Inside a robot joint's housing, this piece carries the brake's solenoid and the encoder's reader, and takes heat from the circuit board above. Positions are from the joint's axis.
- Housing: four posts at 45°, 135°, 225° and 315°, 48.5 mm out, with M3 threads for studs. Its inner wall has a radius of 53.9 mm.
- Solenoid: M8 × 0.75 nose at (29, 0), body above, 3 mm lock nut below. Its pin takes up to 79 N sideways, 14.5 mm under the piece.
- Reader, underneath: two M2.5 screws at (±4, -24).
- A Ø30 magnet ring on the axis must pass through when the piece is lifted off.
- Wires rise along the wall at 0°, 90° and -90° and need 10 mm there.
- Heat: 3.5 W through a 16 × 20 mm pad at (0, 27).
- 9,000 a year.

Everything here mounts on one level, so a flat plate will do. 5052-H32 sheet conducts heat well and blanks cleanly; the holes are then drilled and the solenoid's thread tapped.

The outline is a disc of 53 mm radius, 0.9 mm inside the wall. Three flats, 42 mm from the axis, leave 11.9 mm for the wires. The 31 mm bore lets the magnet ring through with 0.5 mm all round.

The pin's side force puts 79 N × 14.5 mm = 1.1 N m on the solenoid's seat. At 3 mm thick the plate gives its fine thread four turns, and the body and lock nut clamp it from both faces, so the thread does not take the tilt alone.

The 3.2 mm post holes keep 2.9 mm of metal to the rim. The pad lies wholly on solid plate, between the bore and a flat, and its heat goes out through the posts.

The part in build123d (millimetres):

```python
"""Large inner plate."""

import math
from collections import namedtuple
from build123d import *

class Large:
    """The module of base, shoulder and elbow."""

    name = "Large"
    r, out, port, wall = 58.5, 65, 70.85, 4.5  # barrel radius; output face and port face from the origin
    blend = (3, 24)  # between barrel and port: at the crotch, at the flank
    rim, slant, lip = 40, 20, 3  # the cap's slanted edge
    crown = [(2, 58.5, 20), (22, 55, 5), (27.2, 53.5, 0), (27.5, 40, 0)]  # control rows of the cap's curve: height over the rim, radius, tilt
    flange_t, gap, ring_d, slide_t, ring_play = 3, 4.5, 112.7, 0.7, 0.9  # the seam; the play lets the PTFE grow by 70 K
    bolt, bolt_l, bolt_r, bolt_step, twist, spigot_d, spigot_l = 4, 12, 51.5, 30, 9, 93, 7  # ten M4 in twist-lock slots
    gear_d, gear_z, gear_w, spline_d, spline_w, flex_d = 110, -24, 18, 85, 10, 62  # size 25 hat-type unit
    gear_bolts, gear_bolt_l, outer_r, inner_r = 12, 25, 51, 38.5
    bearing, journal, seat_d, tube_bearing, tube_seat_d = "6805", 25, 37, "6702", 21
    cam_d, rotor_seat, tail_d, shaft_bore, tube_d = 27, 24, 20, 17, 15
    stator_d, rotor_d, stack, turns = 85, 58, (-11, 7), 4.5
    star_r, catch_r, hub_d, disc_d, magnet_d = 31, 29, 30, 44, 30
    seal_d, retainer_r, retainer_screws, journal_groove_d, relief_ring = 34, 23.5, (0, 90, 180, 270), 23.9, 85
    brake_spring, bearing_spring = (20.4, 28.8, 0.6, 1.55), (30, 36.5, 0.5, 2.6)  # bore, diameter, thickness, free height
    spring_h, clip_t, groove_d = 1, 1.2, 19  # the brake spring as fitted, under a DIN 471 circlip
    post_r, posts = 48.5, (45, 135, 225, 315)  # cap screws, and the posts under them
    plate_r, flat_r, flat_at, pillar_l, port_floor = 53, 42, 90, 17, 22
    boss_r, grease_r, sleeve = 48, 28.5, 4.5


class Small:
    """The module of the three wrist joints."""

    name = "Small"
    r, out, port, wall = 38, 48, 46.65, 2.5
    blend = (3, 22)
    rim, slant, lip = 28.5, 18, 3
    crown = [(2, 38, 18), (24, 36, 3), (27.8, 36.5, 0), (28, 25, 0)]
    flange_t, gap, ring_d, slide_t, ring_play = 2.5, 3.5, 72.7, 0.6, 0.6
    bolt, bolt_l, bolt_r, bolt_step, twist, spigot_d, spigot_l = 3, 8, 32.5, 36, 11, 57, 6  # eight M3 in twist-lock slots
    gear_d, gear_z, gear_w, spline_d, spline_w, flex_d = 70, -19, 14, 50, 7, 36  # size 14 hat-type unit
    gear_bolts, gear_bolt_l, outer_r, inner_r = 8, 20, 32, 22
    bearing, journal, seat_d, tube_bearing, tube_seat_d = "6804", 20, 32, "6701", 18
    cam_d, rotor_seat, tail_d, shaft_bore, tube_d = 22, 19, 17, 14, 12
    stator_d, rotor_d, stack, turns = 50, 28, (-7, 4), 3.5
    star_r, catch_r, hub_d, disc_d, magnet_d = 21.5, 19.5, 27, 32, 24
    seal_d, retainer_r, retainer_screws, journal_groove_d, relief_ring = 28, 20.5, (0, 120, 240), 19, 51
    brake_spring, bearing_spring = (17.4, 25.8, 0.4, 1), (25, 31.5, 0.35, 2.6)
    spring_h, clip_t, groove_d = 0.6, 1, 16.2
    post_r, posts = 28.5, (60, 180, 300)
    plate_r, flat_r, flat_at, pillar_l, port_floor = 32.5, 26.5, 120, 13, 13
    boss_r, grease_r, sleeve = 29, 17, 3


NECK = 0.25  # ports and flange rims are this much under the barrel's radius
BEARING_W = 7
SPRING_ROOM = 1.5
RECESS, RETAINER_T, RETAINER_RIM, NIP = 1.5, 2.3, 3.7, 0.05  # the rear bearing's retainer, which meets the outer ring just before the bulkhead
SUNK_HEAD = 5.6
WEB = 3.5  # the bulkhead
WASHER_T = 1
STAR_T = 2
DISC_Z = 11.5
DISC_T = 1
TUBE_BEARING_W = 4
READER_H = 3
READER_GAP = 1
MAGNET_HUB_H = 4.5
MAGNET_T = 3
MAGNET_GAP = 3
PLATE_T, SPACER_L, BOARD_T = 3, 6, 1.6
TUBE_STOP = 1
PITCH = {2.5: 0.45, 3: 0.5, 4: 0.7, 5: 0.8, 6: 1, 8: 1.25}
CLEAR = {2.5: 2.9, 3: 3.4, 4: 4.5, 5: 5.5, 6: 6.6, 8: 9}
DOWN = (Align.CENTER, Align.CENTER, Align.MAX)
for s in (Large, Small):  # the heights that follow, from the output end to the cap
    s.neck = s.r - NECK
    s.rim_top = -s.out + s.flange_t
    s.end = s.rim_top + s.gap
    s.hub_face = -s.out + BEARING_W
    s.screw_seat = s.hub_face - 8
    s.floor = s.gear_z + WEB
    s.brake = s.stack[1] + s.turns + 1
    s.clip = s.brake + 2 * WASHER_T + STAR_T + s.spring_h
    s.hub = s.clip + s.clip_t
    s.disc = s.brake + DISC_Z
    s.plate = s.disc + DISC_T + READER_GAP + READER_H
    s.board = s.plate + PLATE_T + SPACER_L
    s.magnet = s.board - MAGNET_GAP - MAGNET_T - MAGNET_HUB_H
    s.steady = s.magnet - TUBE_BEARING_W
    s.shaft_top = s.steady - 0.3
    s.spring_foot = s.clip - (s.brake_spring[3] + s.spring_h) / 2
    s.spring_floor = -s.out - SPRING_ROOM
    s.journal_clip = s.gear_z + BEARING_W
    s.retainer_d = 2 * (s.retainer_r + RETAINER_RIM)
    s.retainer_face = s.gear_z + RECESS - NIP - RETAINER_T
    s.flange_hub_r, s.relief_z = s.spline_d / 2 + 2, (s.rim_top + s.hub_face) / 2
    s.lip_r = ((s.ring_d + s.ring_play) / 2 + s.r) / 2 - s.ring_play / 8  # fitted and cold; it moves out to the middle of its face as the slide ring warms
    s.boss = s.board + BOARD_T + s.pillar_l
    s.tube = (-s.out - s.spigot_l + TUBE_STOP, s.board - MAGNET_GAP)
    s.reader_r = s.disc_d / 2 + 3
Holes = namedtuple("Holes", "what plane spots kind d depth pitch", defaults=[None])


def polar(r, *angles):
    return [(r * math.cos(math.radians(a)), r * math.sin(math.radians(a))) for a in angles]


def above(z):
    return Plane.XY.offset(z)


def pilot_hole(h):
    """Diameter and depth of the hole that is drilled for a tap or reamer."""
    if h.kind == "ream":
        return h.d - 0.2, h.depth + 0.6
    pitch = h.pitch or PITCH[h.d]
    return round(h.d - pitch + 0.001, 2 if h.d <= 3 else 1), h.depth + 3 * pitch


def drill(sets):
    for h in sets:
        with Locations(h.plane), Locations(*h.spots):
            Cylinder(h.d / 2, h.depth, align=DOWN, mode=Mode.SUBTRACT)
            if h.kind in ("tap", "ream"):
                core, depth = pilot_hole(h)
                Cylinder(core / 2, depth, align=DOWN, mode=Mode.SUBTRACT)
            if h.kind == "sunk":
                Cone(0, SUNK_HEAD / 2, SUNK_HEAD / 2, align=DOWN, mode=Mode.SUBTRACT)


def deck(s, bore):
    """The outline of plate and board: a disc with three flats, past which the wires come up."""
    with BuildSketch() as outline:
        Circle(s.plate_r)
        with PolarLocations(s.flat_r + 10, 3, -s.flat_at, 3 * s.flat_at):
            Rectangle(20, 2 * s.plate_r, mode=Mode.SUBTRACT)
        fillet(outline.vertices().filter_by(lambda v: abs(v.Y) > 1), 4)
        Circle(bore / 2, mode=Mode.SUBTRACT)
        with Locations(*polar(s.post_r, *s.posts)):
            Circle(1.6, mode=Mode.SUBTRACT)
    return outline.sketch


def reader_spots(s):
    return [tuple((Rot(0, 0, -s.flat_at) * Pos(s.reader_r - 1, y)).position)[:2] for y in (-4, 4)]


def plate_holes(s):
    return [Holes("solenoid thread", above(PLATE_T), [(s.catch_r, 0)], "tap", 8, PLATE_T + 1.5, 0.75),
            Holes("reader holes", above(PLATE_T), reader_spots(s), "drill", CLEAR[2.5], PLATE_T + 1)]


def plate_outline(s):
    """It lifts off over the magnet ring."""
    return deck(s, s.magnet_d + 1)


s = Large

with BuildPart() as plate:
    extrude(plate_outline(s), PLATE_T)
    drill(plate_holes(s))

result = plate.part
```
